A worm gearbox holds each bend of a robot arm, and this shaft carries its torque out to the two ears of a fork. Measured from mid-length, the bought worm wheel has a hexagon bore 8.04 mm across flats from -11 to 11 mm. A brass hub with the same bore sits on each side from 11.6 to 25.2 mm. On one side a toothed plate, 2.28 mm thick with an 8.2 mm hexagon hole, lies on the hub. Tracks pass over both ends at 28 mm. The worst load is 18 N m, held for long periods, and one hub may take all of it. The joint must have no play of its own, and must still come apart in a press. Air is dry, and 15 shafts are needed a year.

The bores call for a hexagon, so cold-drawn bar 8 mm across flats gives the section with no milling. Take only the 8 mm circle inside it, with all the torque going to one hub: 16 × 18,000 / (π × 8³) = 179 MPa. C45 steel carries that.

The bar is sawn and faced to 55 mm. Its ends stand at 27.5 mm, level with the toothed plate and 0.5 mm below the tracks. Both ends have 0.9 mm chamfers on the corners, to find the three bores in a row.

A shoulder or cross pin would weaken the shaft and complicate assembly. Medium-strength retaining compound fills the room in the bores instead, takes out the play, and lets go in a press. That room is 0.04 mm with a bar of full size, but drawn bar to h11 may be 0.09 mm under, which would make it 0.13 mm. So the bar is measured first and used only from 7.95 mm up, which keeps the room to 0.09 mm. Zinc plating 5 µm thick keeps off rust and uses only 0.01 mm of that room.

The part in build123d (millimetres):

```python
"""Hinge shaft."""

from build123d import *

HINGE_AF = 8
HINGE_LENGTH = 55


def outline(plane, points):
    """A sketch of one polygon."""
    with BuildSketch(plane) as sketch:
        with BuildLine():
            Polyline(*points, close=True)
        make_face()
    return sketch.sketch


def turned(profile):
    """A piece turned about z from (radius, z) corners."""
    with BuildPart() as part:
        revolve(outline(Plane.XZ, profile), Axis.Z)
    return part.part


def hexagon(plane, across_flats, rotation=0):
    with BuildSketch(plane) as sketch:
        RegularPolygon(across_flats / 2, 6, major_radius=False, rotation=rotation)
    return sketch.sketch


end, r = HINGE_LENGTH / 2, HINGE_AF / 2
with BuildPart() as part:
    extrude(hexagon(Plane.XY, HINGE_AF), end, both=True)
    add(turned([(0, -end), (r - 0.3, -end), (r + 0.7, 1 - end), (r + 0.7, end - 1), (r - 0.3, end), (0, end)]), mode=Mode.INTERSECT)

result = part.part
```
